The rear of a 1500 V, class II solar panel needs an insulating cover that is laminated at 150 °C to the film behind the cells and then faces rain, frost and -40 to +85 °C for 25 years. It backs a 1715 x 1127 mm glass, whose edge sits with it in a frame groove that has room for 1717 x 1129 mm and is sealed with silicone; from the panel's centre, pairs of 4 x 0.4 mm ribbon tails pass through at 0 and 368 mm to either side across the width, each tail 6.5 mm from the middle of its pair. Over each pair a junction box with a 26 x 14 mm window is bedded on a silicone ring that is open over 34 x 18 mm, and under 5400 Pa of snow the cover lands on two rack beams; the factory makes 500,000 panels a year, and its presses take only small parts.

I cover the whole rear with one sheet of white polyester film, so there is no seam to let water in. It is cut from the roll, as the presses can't take a sheet this long, and laid 5 mm oversize all round, as polyester shrinks a little at 150 °C. Trimmed after lamination to 1715 x 1127 mm, it matches the glass, and the groove's silicone seals both edges together.

The film is 0.3 mm thick. The full system voltage puts 1500 V / 0.3 mm = 5 kV/mm across it, well below what polyester withstands. White film also sends light that falls between the cells back toward the front.

Three slots, 22 x 10 mm, let the tails out. Each clears its tails by almost 3 mm and lies 2 mm inside the box's window all round. The silicone ring starts at least 4 mm outside the slot, so it bonds to unbroken film. The slots have round ends, as a tear would start at a sharp corner.

Weathering over 25 years and the landing on the beams are still to be tested.

CAD program (build123d, mm):

```python
"""Backsheet, drawn as trimmed to the glass after lamination."""

from build123d import *

LENGTH, WIDTH = 1722, 1134
CELL_W = 182
GAP = 2
PITCH_X = CELL_W + GAP
GLASS_INSET = 3.5
BACKSHEET_T = 0.3
TAIL_SLOT = (22, 10)
PANE = (WIDTH - 2 * GLASS_INSET, LENGTH - 2 * GLASS_INSET)
BOX_PITCH = 2 * PITCH_X
BOXES = [Pos(-BOX_PITCH, 0) * Rot(Z=180), Pos(0, 0), Pos(BOX_PITCH, 0)]  # negative, centre, positive

with BuildPart() as sheet:
    with BuildSketch():
        Rectangle(*PANE)
        with Locations(BOXES):
            SlotOverall(*TAIL_SLOT, mode=Mode.SUBTRACT)
    extrude(amount=BACKSHEET_T)

result = sheet.part
```
